- Joins a rover's tubular swing arm to the output disc of its shoulder drive, so that the arm can be taken off.
- Datum: the disc's face and axis. The disc has a 36 mm recess, 2.5 mm deep, nine M3 threads on a 46 mm circle at 30 degree steps, and a 3 mm dowel on the same circle in the middle of the gap they leave.
- In the recess, a cable guide's 24 mm collar ends 0.5 mm below the face.
- The arm is 32 x 2 mm tube in 6061, square to the disc. From 10 mm above the face it bends over towards the dowel.
- A cable with a 10 mm plug passes through the middle.
- Torque about the axis: 40 N m, 60 at peak, both ways; the wheel's load also tilts the joint, by up to 32 N m.
- Dry sand outside; four a year.

The arm tube is welded on, so the flange is 6061-T6 like the tube, turned from both ends and then drilled.

A 35.9 mm spigot, 2 mm long, centres it in the disc. The 26 mm bore clears the cable guide's collar by 1 mm and lets the plug through. Above it a 32.2 mm socket, 4 mm deep, holds the tube upright on a ledge for welding.

The plate is 56 mm across and 6 mm thick. On the 46 mm circle, M3 cap heads leave about 4 mm to the tube for the weld. Nine holes of 3.4 mm match the threads. No screws stand on the dowel's side, where the bending tube would block the key.

At 60 N m the joint carries 60 / 0.023 = 2.6 kN round that circle. Friction under nine screws and the dowel share it. Tilt adds about 250 N a screw at most. The dowel hole is reamed to 3.05 mm and also fixes the arm's angle.

The part in build123d (millimetres):

```python
"""Shoulder flange."""

import math
from collections import namedtuple
from build123d import *

EDGE = 0.5  # chamfer on turned corners
PILOT = 0.1  # clearance of a spigot, off the shaft
CLEAR = {2.5: 2.9, 3: 3.4, 4: 4.5, 5: 5.5}  # ISO 273
PITCH = {2.5: 0.45, 3: 0.5, 4: 0.7}
SINK = {3: 6.8, 4: 9.0}  # countersinks for ISO 10642
ARM_D = 32
FLANGE_T, SOCKET = 6, 4  # tube ends stand 4 deep in their flanges
SHOULDER_FLANGE = (56, 46, 36)  # outside, screw circle, pilot
FLANGE_PLACES, DOWEL_D = 12, 3  # the three places behind the tube have no screw; the middle one has the dowel


def sin(a):
    return math.sin(math.radians(a))


def cos(a):
    return math.cos(math.radians(a))


def circle_of(pcd, count, start=0, skip=(), about=(0, 0)):
    return [(about[0] + pcd / 2 * cos(start + 360 * k / count), about[1] + pcd / 2 * sin(start + 360 * k / count))
            for k in range(count) if k not in skip]


def flange_screws(flange):
    return circle_of(flange[1], FLANGE_PLACES, skip=(0, 1, FLANGE_PLACES - 1))


def flange_dowel(flange):
    return [(flange[1] / 2, 0)]


Turned = namedtuple("Turned", "start outside bore grooves edge", defaults=((), (), EDGE))
Holes = namedtuple("Holes", "at d face depth kind head blind", defaults=("plain", None, False))


def contour(part, inside=False):
    """(radius, z) along the outside or the bore of a turned piece, with its corners chamfered."""
    steps, z, points = part.bore if inside else part.outside, part.start, []
    if not steps:
        return [(0, part.start), (0, part.outside[-1][1])]
    away = 1 if inside else -1
    for k, (d, to) in enumerate(steps):
        cuts = []
        for other in (k - 1, k + 1):
            drop = away * (steps[other][0] - d) / 2 if 0 <= other < len(steps) else math.inf
            cuts.append(max(min(part.edge, round(drop / 2, 1) if drop < 9 else drop, round((to - z) / 3, 1)), 0))
        points += [(d / 2 + away * cuts[0], z), (d / 2, z + cuts[0]), (d / 2, to - cuts[1]), (d / 2 + away * cuts[1], to)]
        z = to
    return list(dict.fromkeys(points))


def half_section(part):
    with BuildSketch(Plane.XZ) as section:
        Polygon(*contour(part)[::-1], *contour(part, True), align=None)
        for d, z0, z1 in part.grooves:
            with Locations((d / 2, z0)):
                Rectangle(50, z1 - z0, align=Align.MIN, mode=Mode.SUBTRACT)
    return section.sketch


def core_depth(holes):
    """A blind thread is drilled three pitches deeper."""
    return abs(holes.depth) + 3 * PITCH[holes.d] * holes.blind


def drill(*groups, on=Plane.XY):
    """Takes holes out of the part in hand."""
    tools = []
    for h in groups:
        way = math.copysign(1, h.depth)
        for x, y in h.at:
            mouth = Plane(on.from_local_coords((x, y, h.face)), z_dir=on.z_dir * way)
            tools.append(Solid.make_cylinder(h.d / 2, abs(h.depth), mouth))
            if h.kind == "tap" and h.blind:
                tools.append(Solid.make_cylinder((h.d - PITCH[h.d]) / 2, core_depth(h), mouth))
            if h.head == "sink":
                top = SINK[int(h.d)] / 2
                tools.append(Solid.make_cone(top, 1, top - 1, mouth))
            elif h.head:
                tools.append(Solid.make_cylinder(h.head[0] / 2, h.head[1], mouth))
    add(tools, mode=Mode.SUBTRACT)


def tube_flange(flange, tube_d):
    """Its face is z = 0, its pilot below; the tube stands on a shoulder."""
    return Turned(-2, [(flange[2] - PILOT, 0), (flange[0], FLANGE_T)], [(tube_d - 6, FLANGE_T - SOCKET), (tube_d + 0.2, FLANGE_T)])


def flange_holes(flange):
    return [Holes(flange_screws(flange), CLEAR[3], FLANGE_T, -FLANGE_T), Holes(flange_dowel(flange), DOWEL_D + 0.05, FLANGE_T, -FLANGE_T, "ream")]


flange = SHOULDER_FLANGE
tube_d = ARM_D

with BuildPart() as part:
    revolve(half_section(tube_flange(flange, tube_d)), Axis.Z)
    drill(*flange_holes(flange))

result = part.part
```
